- Inner half of a detachable left wing, with the elevon's servo and hinge. 100 a year.
- Datum: x aft, y right, z up, in mm.
- Root face y -151: x 433 to 711, 25 thick. Seam to the outer half: y -303; both halves share one spar.
- Spars: 10 mm tube at x 480, z 59, right through; 6 mm tube at x 609, z 58, ending at y -219. Both slide.
- Lock tab, 12 x 7, enters 23 at x 505, with its underside at z 53.5.
- Servo: case 35 x 15, ears 50 long with screws 44 apart and undersides at z 67; output at x 561, y -160; its lead leaves at the root, x 539.
- Hinge line: through x 650, y -151, z 57, swept 16 degrees forward; 3 mm rod; elevon nose radius 6.3, turning 33 degrees each way.
- Loads: half of 111 N lift, 13 N from the elevon, 25 N pushrod force.
- Frost to -20 °C.

Two spars, a servo and a hinge share a section only 25 mm thick. A PA12 powder print can hold all their seats inside a 0.75 mm skin.

- The spar bores have 0.3 mm of play and conical mouths, so the wing slides on easily.
- At the seam the main sleeve runs on 10 mm as a 12.5 mm pilot for the outer half. It keeps both bores in line; a small pin sets only the angle.
- The servo stands in a well 35.6 x 15.6 mm, with a frame and two bosses under its ears and a notch for its lead.
- The elevon's nose turns in a cove of 7.2 mm radius, which leaves a gap of 0.9 mm.
- A lug at the root, drilled to 3.1 mm, holds the hinge rod with a set screw from below. A slim knuckle 153 mm along the hinge supports it mid-span and stops the elevon sliding. Its bore stays at 3.3 mm, so a third bearing slightly off line doesn't bind.

The part in FreeCAD (millimetres):

```python
"""Left inner wing panel."""

import math
import FreeCAD as App
import Part
from FreeCAD import Vector

SKIN = 0.75
FLANGE = 0.8
PLAY = 0.3
PIN_D = 1.75
PIN_LENGTH = 12
PILOT_WALL, PILOT_LAP = 1.1, 10  # a spar's sleeve runs on across a glued seam, into a socket
TAIL_X = 822
WING_Z, CAMBER, EDGE = 57, 0.12, 0.9  # EDGE: thickness of a trailing edge
JOINT_Y = 151
TIP_Y = 455
SPLIT_Y = 303  # a glued seam in each panel, for the printer's room
PANEL = [(JOINT_Y, 433, 711, 25, 1), (TIP_Y, 403, 631, 21, 1)]
END_RIB = 0.8
RIB_RIM = 3.5
PANEL_WINDOWS = ((448, 463),)
SPLIT_WINDOWS = ((433, 462), (497, 507), (530, 554), (579, 588))
SPAR_X = 480
SPAR_Z = 59
SPAR_D = 10
SPAR_LENGTH = 840
REAR_SPAR_X, REAR_SPAR_Z, REAR_SPAR_D, REAR_SPAR_BORE, REAR_SPAR_LENGTH = 609, 58, 6, 4, 440
SPAR_END, SPAR_LEAD_IN = 1.5, 1.5  # room at each end of a spar, and the cone at the mouth of its bore
SLEEVE_SLOT_HIGH, SLEEVE_SLOT_YS = 7, (176, 209, 242, 275)  # let the powder out of the main spar's sleeve
WEBS = ((SPAR_X, SPAR_X), (531, 506), (602, 533))  # x at the panel's root and tip
WEB_SLOT, WEB_SLOT_HIGHS, WEB_SLOT_YS = 26, (14, 11), (190, 222, 254, 285)  # lighten the two rear webs
TAB_X, TAB_Z, TAB_WIDTH, TAB_HEIGHT, TAB_INNER, TAB_OUTER = 505, 53.5, 12, 7, 135, 174  # wing lock
LEAD_X, LEAD_Z, LEAD_HOLE = 539, 55, 10  # way of the servo lead
SPLIT_PIN = Vector((WEBS[2][0] + WEBS[2][1]) / 2, SPLIT_Y, WING_Z + 1)
HINGE_X, HINGE_SWEEP = 650, 16
HINGE = App.Placement(Vector(HINGE_X, JOINT_Y, WING_Z), App.Rotation(Vector(0, 0, 1), HINGE_SWEEP))  # x aft, y along the hinge
HINGE_ROD_D, HINGE_ROD_FROM, HINGE_ROD_LENGTH, HINGE_BORE = 3, -6, 333, 3.1  # the rod is trimmed and its bores are drilled to size
ELEVON_NOSE, COVE_GAP, COVE_LIP, LUG = 6.3, 0.9, 4, 7.5
LUG_D = 10
KNUCKLE_AT = 153
KNUCKLE = 6
KNUCKLE_D = 6.4
KNUCKLE_NECK = 3.6
KNUCKLE_RIB = 1.2
SET_SCREW_D = 2
SERVO_X, SERVO_Y, SERVO_Z = 561, 160, 67  # output axis, underside of the ears
SERVO_LENGTH = 35
SERVO_WIDTH = 15
SERVO_AXIS = 7.5
SERVO_EARS = 50
SERVO_PITCH = 44
SERVO_DOWN, SERVO_SCREW, SERVO_GROMMET = 16, 9.5, (2, 4.4, 2.6)
SERVO_LEDGE, SERVO_BOSS = 3, 5.6  # the panel's frame under the ears, and the bosses of their screws
SERVO_MID = SERVO_X - SERVO_AXIS + SERVO_LENGTH / 2
SCREW_XS = (SERVO_MID - SERVO_PITCH / 2, SERVO_MID + SERVO_PITCH / 2)


def blend(rows, at):
    """The row at any place, on straight lines between the two given rows."""
    first, last = rows
    t = (at - first[0]) / (last[0] - first[0])
    return [a + (b - a) * t for a, b in zip(first, last)]


def steps(first, last, count):
    return [first + (last - first) * k / count for k in range(count + 1)]


def curve(points):
    spline = Part.BSplineCurve()
    spline.interpolate(Points=points, Parameters=[float(k) for k in range(len(points))])
    return spline.toShape()


def line(start, end):
    return Part.LineSegment(start, end).toShape()


def arc(start, middle, end):
    return Part.Arc(start, middle, end).toShape()


def surface(row, s, side, wall=0.0):
    """Height of a reflexed section's upper or lower side at the fraction s of its chord, or of the room inside its wall."""
    _, lead, trail, thick, droop = row

    def outside(s):
        half = 5 * thick * (0.2969 * math.sqrt(s) - 0.126 * s - 0.3516 * s ** 2 + 0.2843 * s ** 3 - 0.1036 * s ** 4) + EDGE / 2 * s
        return CAMBER * (trail - lead) * s * (1 - s) * (0.75 - s) - droop * (1 - s) ** 5 + side * half

    slope = (outside(s * 1.01) - outside(s * 0.99)) / (0.02 * s * (trail - lead)) if wall else 0
    return outside(s) - side * wall * math.hypot(1, slope)


def foil(row, nose=0.0, wall=0.0):
    """A wing section across y. With a wall, the room inside it, which begins nose behind the leading edge."""
    y, lead, trail, *_ = row
    last = max(s for s in steps(0.5, 1, 500) if surface(row, s, 1, wall) - surface(row, s, -1, wall) > 0.8) if nose else 1
    places = [u * u for u in steps(math.sqrt(nose / (trail - lead)), math.sqrt(last), 9)]
    upper, lower = ([Vector(lead + s * (trail - lead), y, WING_Z + surface(row, s, side, wall)) for s in places] for side in (1, -1))
    edges = [curve(upper), line(upper[-1], lower[-1]), curve(lower[::-1])]
    if nose:
        edges.append(line(lower[0], upper[0]))
    return Part.Wire(edges)


def wing(rows, **shape):
    return Part.makeLoft([foil(row, **shape) for row in rows], True, True)


def block(x0, x1, y0=-600, y1=600, z0=-50, z1=300):
    return Part.makeBox(x1 - x0, y1 - y0, z1 - z0, Vector(x0, y0, z0))


def bar(start, way, d, length):
    return Part.makeCylinder(d / 2, length, Vector(start), Vector(way))


def collar(start, way, d0, d1, length):
    return Part.makeCone(d0 / 2, d1 / 2, length, Vector(start), Vector(way))


def hinged(shape):
    return shape.transformed(HINGE.toMatrix())


def web(start, end, way):
    """A thin wall on the line from start to end, drawn out along way."""
    start, end, way = Vector(start), Vector(end), Vector(way)
    side = (end - start).cross(way)
    side.normalize()
    side = side * (SKIN / 2)
    points = [start - side, end - side, end + side, start + side]
    return Part.Face(Part.makePolygon(points + points[:1])).extrude(way)


def slot(x0, x1, y, z, high):
    """A slot of WEB_SLOT along y, cut from x0 to x1."""
    r = high / 2
    a, b = y - WEB_SLOT / 2 + r, y + WEB_SLOT / 2 - r
    p, q, s, t = Vector(x0, a, z - r), Vector(x0, b, z - r), Vector(x0, b, z + r), Vector(x0, a, z + r)
    outline = Part.Wire([line(p, q), arc(q, Vector(x0, b + r, z), s), line(s, t), arc(t, Vector(x0, a - r, z), p)])
    return Part.Face(outline).extrude(Vector(x1 - x0, 0, 0))


def pin_hole(centre):
    return bar(centre - Vector(0, PIN_LENGTH / 2 + 0.4, 0), (0, 1, 0), PIN_D + PLAY, PIN_LENGTH + 0.8)


def spar_hole(x, z, d, length):
    return bar((x, -length / 2 - SPAR_END, z), (0, 1, 0), d + PLAY, length + 2 * SPAR_END)


def spar_vent(x, z, d, length):
    """Lets the powder out at the end of a spar's bore; the rim that is left stops the spar."""
    return bar((x, length / 2, z), (0, 1, 0), d, SPAR_END + 5)


def spar_mouth(x, z, d):
    """The lead-in of a spar's bore."""
    return collar((x, JOINT_Y, z), (0, 1, 0), d + PLAY + 2 * SPAR_LEAD_IN, d, 1.4 * SPAR_LEAD_IN + PLAY)


def sleeve_end(length):
    return length / 2 + SPAR_END + 0.9


def pilot_d(d):
    return d + PLAY + 2 * PILOT_WALL


def spigot(x, z, d, first, last):
    """Along y, with a lead-in at its last end."""
    pin = bar((x, first, z), (0, 1, 0), d, last - first)
    return pin.makeChamfer(0.3, [e for e in pin.Edges if e.CenterOfMass.y > last - 0.1])


def rib_windows(rows, spans, rim, y):
    """Windows through the rib at y. Each has two round ends, and keeps rim from the skin's face."""
    tools = []
    row = blend(rows, y)
    for span in spans:
        ends = []
        for x in span:
            top, bottom = (WING_Z + surface(row, (x - row[1]) / (row[2] - row[1]), side, rim) for side in (1, -1))
            ends.append((Vector(x, y - 1.5, (top + bottom) / 2), (top - bottom) / 2))
        (a, front), (b, rear) = ends
        way = b - a
        angle = math.degrees(math.acos((front - rear) / way.Length))
        way.normalize()
        up, down = (App.Rotation(Vector(0, 1, 0), side * angle).multVec(way) for side in (-1, 1))
        outline = Part.Wire([arc(a + down * front, a - way * front, a + up * front), line(a + up * front, b + up * rear),
                             arc(b + up * rear, b + way * rear, b + down * rear), line(b + down * rear, a + down * front)])
        tools.append(Part.Face(outline).extrude(Vector(0, 3, 0)))
    return tools


def tab_slot(grow=0.0):
    side = TAB_WIDTH / 2 + PLAY / 2 + grow
    return block(TAB_X - side, TAB_X + side, TAB_INNER - 0.4 - grow, TAB_OUTER + 0.2 + grow, TAB_Z - grow, TAB_Z + TAB_HEIGHT + 0.2 + grow)


def cove(grow=0.0):
    nose = bar((0, -40, 0), (0, 1, 0), 2 * (ELEVON_NOSE + COVE_GAP + grow), 400)
    lip = -COVE_LIP - grow
    return hinged(nose.fuse(block(lip, lip + 100, -40, 360, -20, 20)))


def hinge_bore():
    return hinged(bar((0, HINGE_ROD_FROM, 0), (0, 1, 0), HINGE_BORE, HINGE_ROD_LENGTH + 0.2))


def middle_bore():
    """As printed: its play lets the third bearing lie a little off the line."""
    return hinged(bar((0, KNUCKLE_AT - 20, 0), (0, 1, 0), HINGE_ROD_D + PLAY, 40))


def slotted_web(ends, high):
    root, tip = (Vector(x, y, 30) for x, y in zip(ends, (JOINT_Y, TIP_Y + 1)))
    return web(root, tip, (0, 0, 60)).cut([slot(0, TAIL_X, y, WING_Z + high / 7, high) for y in WEB_SLOT_YS])


def panel_shell():
    """Skin, ribs, webs, spar sleeves and hinge cove of the right panel, as far as its seam."""
    ears, rear_end = SERVO_EARS / 2 + 1.2, sleeve_end(REAR_SPAR_LENGTH)
    room = wing(PANEL, wall=SKIN, nose=1.5)
    room = room.cut([block(0, TAIL_X, 0, JOINT_Y + END_RIB), block(0, TAIL_X, SPLIT_Y - FLANGE), cove(SKIN)])
    room = room.cut([web((SPAR_X, JOINT_Y, 30), (SPAR_X, TIP_Y + 1, 30), (0, 0, 60)), *map(slotted_web, WEBS[1:], WEB_SLOT_HIGHS)])
    room = room.cut([
        bar((SPAR_X, JOINT_Y, SPAR_Z), (0, 1, 0), SPAR_D + PLAY + 2 * SKIN, sleeve_end(SPAR_LENGTH) - JOINT_Y),
        bar(SPLIT_PIN - Vector(0, 7.6, 0), (0, 1, 0), 4.8, 15.2),
        bar((REAR_SPAR_X, JOINT_Y, REAR_SPAR_Z), (0, 1, 0), REAR_SPAR_D + PLAY + 2 * SKIN, rear_end - JOINT_Y),
        web((REAR_SPAR_X, JOINT_Y, 30), (REAR_SPAR_X, rear_end - 1, 30), (0, 0, 60)),
        tab_slot(1.2),
        block(TAB_X - 0.5, TAB_X + 0.5, JOINT_Y, TAB_OUTER),
        block(SERVO_MID - ears, SERVO_MID + ears, JOINT_Y, SERVO_Y + SERVO_WIDTH / 2 + 1.4, SERVO_Z - SERVO_LEDGE)])
    room = room.cut([bar((x, SERVO_Y, SERVO_Z - SERVO_SCREW), (0, 0, 1), SERVO_BOSS, SERVO_SCREW) for x in SCREW_XS])
    room = room.cut([collar((x, JOINT_Y, z), (0, 1, 0), d + 4 * SPAR_LEAD_IN, d + 1, 5)
                     for x, z, d in ((SPAR_X, SPAR_Z, SPAR_D), (REAR_SPAR_X, REAR_SPAR_Z, REAR_SPAR_D))])
    room = room.cut(hinged(block(-18, 0, KNUCKLE_AT - KNUCKLE_RIB / 2, KNUCKLE_AT + KNUCKLE_RIB / 2)))

    panel = wing(PANEL).cut(cove()).cut(block(0, TAIL_X, SPLIT_Y)).cut(room)
    panel = panel.cut(rib_windows(PANEL, SPLIT_WINDOWS, RIB_RIM + 1, SPLIT_Y))
    panel = panel.cut([slot(SPAR_X - SPAR_D, SPAR_X + SPAR_D, y, SPAR_Z, SLEEVE_SLOT_HIGH) for y in SLEEVE_SLOT_YS])
    return panel.cut(pin_hole(SPLIT_PIN))


def lug(d, neck, first, last):
    """An eye on the cove's wall, from first to last along the hinge."""
    r, n = d / 2, neck / 2
    x, back = -math.sqrt(r * r - n * n), -(ELEVON_NOSE + COVE_GAP + 0.3)
    a, b, c, e = Vector(x, first, n), Vector(back, first, n), Vector(back, first, -n), Vector(x, first, -n)
    outline = Part.Wire([line(a, b), line(b, c), line(c, e), arc(e, Vector(r, first, 0), a)])
    return hinged(Part.Face(outline).extrude(Vector(0, last - first, 0)))


def make_right_inner_wing_panel():
    """The outer panel is located by the pilot round the main spar, so that their bores lie in line, and clocked by the seam pin."""
    long, wide, _ = SERVO_GROMMET
    panel = panel_shell()
    panel = panel.fuse(spigot(SPAR_X, SPAR_Z, pilot_d(SPAR_D), SPLIT_Y - 3, SPLIT_Y + PILOT_LAP))
    panel = panel.fuse(lug(LUG_D, 8.4, -4, LUG).common(block(0, TAIL_X, JOINT_Y)))
    panel = panel.fuse(lug(KNUCKLE_D, KNUCKLE_NECK, KNUCKLE_AT - KNUCKLE / 2, KNUCKLE_AT + KNUCKLE / 2))

    floor = SERVO_Z - SERVO_DOWN - 0.3
    half_length, half_width, half_ears = SERVO_LENGTH / 2 + 0.3, SERVO_WIDTH / 2 + 0.3, SERVO_EARS / 2 + 0.3
    notch_x, notch_width = SERVO_X - SERVO_AXIS, wide / 2 + PLAY
    panel = panel.cut([
        block(SERVO_MID - half_length, SERVO_MID + half_length, SERVO_Y - half_width, SERVO_Y + half_width, floor, floor + 30),
        block(notch_x - long - PLAY, notch_x + long + PLAY, SERVO_Y - notch_width, SERVO_Y + notch_width, floor, floor + 30)])  # the servo's lead passes down this notch
    panel = panel.cut(block(SERVO_MID - half_ears, SERVO_MID + half_ears, SERVO_Y - half_width, SERVO_Y + half_width, SERVO_Z, SERVO_Z + 10))
    panel = panel.cut([bar((x, SERVO_Y, SERVO_Z), (0, 0, -1), 1.7, SERVO_SCREW - 1) for x in SCREW_XS])
    panel = panel.cut([bar((x, JOINT_Y, z), (0, 1, 0), 10, END_RIB) for x, z in ((524, WING_Z + 3), (627, WING_Z + 1))])
    panel = panel.cut([bar((LEAD_X, JOINT_Y, LEAD_Z), (0, 1, 0), LEAD_HOLE, 3), tab_slot(), hinge_bore(),
                       *rib_windows(PANEL, PANEL_WINDOWS, RIB_RIM, JOINT_Y)])
    panel = panel.cut([spar_hole(SPAR_X, SPAR_Z, SPAR_D, SPAR_LENGTH), spar_hole(REAR_SPAR_X, REAR_SPAR_Z, REAR_SPAR_D, REAR_SPAR_LENGTH),
                       spar_vent(REAR_SPAR_X, REAR_SPAR_Z, REAR_SPAR_BORE, REAR_SPAR_LENGTH)])
    panel = panel.cut([spar_mouth(SPAR_X, SPAR_Z, SPAR_D), spar_mouth(REAR_SPAR_X, REAR_SPAR_Z, REAR_SPAR_D), middle_bore(),
                       hinged(bar((0, LUG / 2, -1), (0, 0, -1), SET_SCREW_D + 1, LUG_D))])  # the last takes an M2 heat-set insert
    return panel.removeSplitter()


part = make_right_inner_wing_panel()

result = part.mirror(Vector(0, 0, 0), Vector(0, 1, 0))
Part.show(result)
```
